Low in each of a grab's two basket jaws, a cross bar helps to carry the catch, and its share of 20 kg is about 33 N. Take the middle of the jaw's mouth as datum, at the bar's own height: the bar ends at two upright rods of the rim, 6.35 mm thick and 97 mm to either side, and on its way it meets two ribs, also 6.35 mm rod, 31 mm to either side, whose centre lines lie 41.4 mm outward and slope there at 40 degrees to the horizontal. Those rods are stainless 304; 200 bars a year, for sea water.

The bar lies on the ribs' inner side, so the catch presses it against them instead of pulling at the welds.

It is 4 mm rod of 304, the same steel as its neighbours. Bare 304 pits in sea water, so the jaw is painted once it is welded. Between the ribs 33 N × 62 mm / 4 = 0.5 N m, which gives about 80 MPa. From a rib to the rim the free span is longer, 66 mm across and 33 mm outward, so 74 mm: 33 N × 74 mm / 4 = 0.61 N m, which gives about 97 MPa, still under half of the 205 MPa at which 304 yields.

A bow in one plane reaches all four rods. From each rim rod it starts with an 8 mm straight leg, bends through about 39.5 degrees on a 120 mm radius, and meets the other half in a 24 mm straight. At the ribs its centre line is then 33 mm outward. With the ribs' slope this brings the two rods just into contact, ready for welding.

The ends stop at the rim rods' surface, where they are welded. The large radius keeps the basket wide and needs only simple wire bending.

The part in OpenSCAD (millimetres):

```openscad
// Chin bar, drawn flat at its own height: x points outward and y across the mouth, whose middle lies at x = -22; x = 0 is below the jaw's hinge.

$fn = 96;

FRAME_ROD = 6.35;
BAR_ROD = 4;
RIM_X = -22;
RIM_HALF = 97;
RIB_Y = 31;
RIB_R = 76;
RIB_CENTRE = [-30, -100];
BAR_PITCH = 16.5;
BAR_LEG = 8;
BAR_MIDDLE = 24;
BAR_DROP = -RIB_CENTRE[1] + (7 - 3.5) * BAR_PITCH;
eps = 0.01;

// How far a point of the jaw's section lies inside the rib's middle line.
function inside_rib(x, z) = RIB_R - norm([x, z] - RIB_CENTRE);

// The bar's bends and its outermost x, for legs that run on to the rim's middle line.
leg = BAR_LEG + FRAME_ROD / 2;
function bend_r(angle) = (RIM_HALF - BAR_MIDDLE / 2 - leg * cos(angle)) / sin(angle);
function bar_crown(angle) = RIM_X + leg * sin(angle) + bend_r(angle) * (1 - cos(angle));

// Distance between the middle lines of the bar and the rib.
function rib_gap(angle) =
    let (r = bend_r(angle), crown = bar_crown(angle))
    min([for (k = [-60:0])
        let (y = RIB_Y + k / 20,
             x = crown - r + sqrt(pow(r, 2) - pow(y - BAR_MIDDLE / 2, 2)))
        norm([max(inside_rib(x, -BAR_DROP), 0), y - RIB_Y])]);

// A bar from side to side of the rim, bowed until it lies against the ribs.
function bow(flat = 5, deep = 89, steps = 30) =
    let (angle = (flat + deep) / 2)
    steps == 0 ? angle
    : rib_gap(angle) > (FRAME_ROD + BAR_ROD) / 2 ? bow(angle, deep, steps - 1)
    : bow(flat, angle, steps - 1);

module bent_rod(d, angle, r, middle, leg) {
    // Straight middle
    rotate([90, 0, 0])
        cylinder(d = d, h = middle + 2 * eps, center = true);

    // A bend and a leg on each side
    for (side = [0, 1])
        mirror([0, side, 0])
            translate([-r, middle / 2, 0]) {
                rotate_extrude(angle = angle, $fn = 720)
                    translate([r, 0])
                        circle(d = d, $fn = 96);
                rotate([0, 0, angle])
                    translate([r, -eps, 0])
                        rotate([-90, 0, 0])
                            cylinder(d = d, h = leg + eps);
            }
}

angle = bow();

translate([bar_crown(angle), 0, 0])
    bent_rod(BAR_ROD, angle, bend_r(angle), BAR_MIDDLE, BAR_LEG);
```
